A toothed belt runs on a flangeless pinion just above a ball bearing, and something must stop it from dropping onto the bearing's housing. The gap between pinion and bearing is 1.5 mm, on a 10 mm shaft turning at up to 1,200 rpm. The pinion is 16.4 mm across its teeth and the belt 19 mm across its back; the bearing's inner ring is 12.9 mm across, while its fixed outer ring and the housing end level with it. The inner ring is pressed onto the shaft from below, up against this part, which passes the axial force between it and the pinion. Make 1,200 a year.

It is a stepped ring only 1.5 mm high, turned from free-cutting steel bar and blackened. Steel suits an edge that a belt rubs on.

The lower half is 12.5 mm across, so it touches the inner ring alone. The upper half widens to 22 mm, 1.5 mm beyond the belt's back all round, so the belt can't slip over the rim. The step leaves 0.75 mm of air above the fixed outer ring and housing. A plain washer of full height would rub on both.

The 10.1 mm bore slides over the shaft. It needs no grip of its own, since pinion and bearing hold the ring between them.

CAD program (build123d, mm):

```python
"""Belt flange."""

from build123d import *

OUTPUT_BELT_Z = 215
BEARING_W = 5
BEARING_GAP = 1.5
LOWER_BEARING_Z = 202
UPPER_BEARING_Z = LOWER_BEARING_Z + BEARING_W + BEARING_GAP
BELT_FLANGE_D = 22
BELT_FLANGE_BORE = 10.1
INNER_RING_D = 12.5


class Turned(BasePartObject):
    """A profile of (radius, z) points revolved about z."""

    def __init__(self, *profile, mode=Mode.ADD):
        face = Face(Wire.make_polygon([(r, 0, z) for r, z in profile]))
        super().__init__(Solid.revolve(face, 360, Axis.Z), mode=mode)


BELT_FLANGE_Z = UPPER_BEARING_Z + BEARING_W
BELT_FLANGE_H = OUTPUT_BELT_Z - BELT_FLANGE_Z

bore, h = BELT_FLANGE_BORE / 2, BELT_FLANGE_H
with BuildPart() as flange:
    Turned((bore, 0), (INNER_RING_D / 2, 0), (INNER_RING_D / 2, h / 2), (BELT_FLANGE_D / 2, h / 2), (BELT_FLANGE_D / 2, h), (bore, h))

result = flange.part
```
